One end of a pool cleaner's debris tray is held by a toggle latch, worked by a wet finger. Datum: the lever's pivot axis, with the latch shut.

- Pivot: a 3 mm pin held in two ears of the tray, 46 mm apart.
- Hook: it hangs on a 3 mm pin 6.5 mm inboard of the pivot and 8.9 mm below it, between cheeks 32.5 mm apart. Its nose pulls on a ledge 10 mm above the pivot.
- The hook is springy. It pulls with 14 N when shut and 42 N at dead centre, which the pin has passed by 36°.
- The tray's underside slopes past a point 45 mm inboard and 19 mm below. The lever rests there when shut.
- It swings open by 126° and stops against the ledge's underside, 6.8 mm above the pivot.

Chlorinated water, no grease, 150,000 a year.

The hook's pull has to keep the lever shut, and a finger has to beat it.

- **Holding:** when shut, the hook's line passes 3.2 mm from the pivot, so 14 N holds with 45 N mm. This presses the tip against the tray with about 1 N.
- **Blade:** 32 mm wide and about 3 mm thick in the middle, bent to lie along the tray. It reaches 49 mm from the pivot, so the finger works with a long arm. A round notch in its end lets the finger in behind it.
- **Pivots:** two barrels 7 mm across with 3.2 mm bores. The pivot's barrel carries on as narrower sleeves to within 0.3 mm of each ear, which centres the lever.
- **Stop:** a tongue 8 mm wide meets the ledge at 126°.
- **Making:** acetal turns on steel pins without grease. The piece is injection moulded, parted at mid-width and pulled along the pins, so the bores need no slides. Only the finger notch needs one.

CAD program (CadQuery, mm):

```python
"""End lever."""

import math
import cadquery as cq

LEAST_DRAFT = 0.55
BELLY_Z = 22
BELLY_Y = 32
BELLY_RISE = 14
LEDGE_U = 11.5
LEDGE_Z = 77
LEDGE_T = 4.2
PIVOT_U, PIVOT_Z, LINK, PAST_CENTRE = 9, 66, 11, 36  # the hook's pin passes dead centre by 36 degrees, which lets the hook back by 1.1
LINK_U, LINK_Z = PIVOT_U - LINK * math.sin(math.radians(PAST_CENTRE)), PIVOT_Z - LINK * math.cos(math.radians(PAST_CENTRE))
LEVER_HALF = 16
EAR_HALF = 23
LATCH_PIN = 3
BARREL_R = 3.5
LEVER_OPEN = 126
CATCH_ROOT = 168


def tan(degrees):
    return math.tan(math.radians(degrees))


def turned(x, z, half):
    """A solid of revolution along Y, alike on both sides of y = 0, from (radius, y) of its +Y half."""
    end = half[-1][1]
    other = [(r, -y) for r, y in reversed(half[1:])]
    return (
        cq.Workplane("XY", origin=(x, 0, z))
        .polyline([(0, -end), *other, *half, (0, end)])
        .close()
        .revolve(360, (0, 0, 0), (0, 1, 0))
    )


def waisted(radius, end, x, z):
    """A through hole left by two core pins that meet at its waist."""
    return turned(x, z, [(radius, 0), (radius + end * tan(LEAST_DRAFT), end)])


END_TIP = (-36, BELLY_Z - 0.05 + (CATCH_ROOT - 36 - BELLY_Y) * tan(BELLY_RISE))


def finger_notch(tip):
    return cq.Workplane("XY", origin=(tip[0] - 7, 0, 20)).circle(11).extrude(35)


def latch_lever(knee, tip):
    """Drawn shut. X runs outward and Z up; the pivot's axis, the brief's datum, lies along Y at x = 9, z = 66. The hook's pull keeps the tip against the tray; the tongue meets the ledge when the lever is open."""
    def blade(less):
        t = 2.8 - less
        upper = (knee[0], knee[1] - less)
        lower = (knee[0] + 1.3, knee[1] - t - 0.3)
        points = [
            (PIVOT_U - 1.4 + less, PIVOT_Z + 1),
            (LINK_U - 1.4 + less, LINK_Z + 1),
            upper,
            (tip[0] + less, tip[1] - less),
            (tip[0] + 0.8 + less, tip[1] - t),
            lower,
            (LINK_U + t - 1.4, LINK_Z - 1.2),
            (PIVOT_U + t - 1.4, PIVOT_Z - 1),
        ]
        return (
            cq.Sketch()
            .polygon([*points, points[0]])
            .vertices(cq.selectors.NearestToPointSelector((*upper, 0)))
            .fillet(16)
            .reset()
            .vertices(cq.selectors.NearestToPointSelector((*lower, 0)))
            .fillet(18)
            .reset()
        )

    under = LEDGE_Z - LEDGE_T
    tongue = (
        cq.Workplane("XZ")
        .polyline([(PIVOT_U, PIVOT_Z + 2), (PIVOT_U + 0.8, under), (LEDGE_U + 0.3, under), (PIVOT_U + 3, PIVOT_Z)])
        .close()
        .extrude(4, both=True)
        .edges(cq.selectors.NearestToPointSelector((LEDGE_U + 0.3, 0, under)))
        .fillet(0.5)
        .rotate((PIVOT_U, 0, PIVOT_Z), (PIVOT_U, 1, PIVOT_Z), LEVER_OPEN)
    )

    barrel = [(BARREL_R, 0), (BARREL_R - LEVER_HALF * tan(0.6), LEVER_HALF)]
    ear_tip = EAR_HALF - 0.3
    ear = [(2.7, LEVER_HALF), (2.7 - (ear_tip - LEVER_HALF) * tan(0.6), ear_tip)]

    lever = (
        cq.Workplane("XZ")
        .placeSketch(
            blade(0.25).moved(cq.Location(cq.Vector(0, 0, -LEVER_HALF))),
            blade(0),
            blade(0.25).moved(cq.Location(cq.Vector(0, 0, LEVER_HALF))),
        )
        .loft(ruled=True)
        .union(turned(PIVOT_U, PIVOT_Z, barrel + ear))
        .union(turned(LINK_U, LINK_Z, barrel))
        .union(tongue)
    )
    for u, z in ((PIVOT_U, PIVOT_Z), (LINK_U, LINK_Z)):
        lever = lever.cut(waisted(LATCH_PIN / 2 + 0.1, 30, u, z))
    return lever.cut(finger_notch(tip))


def make_end_lever():
    return latch_lever((-7, 50.5), END_TIP)


result = make_end_lever()
```
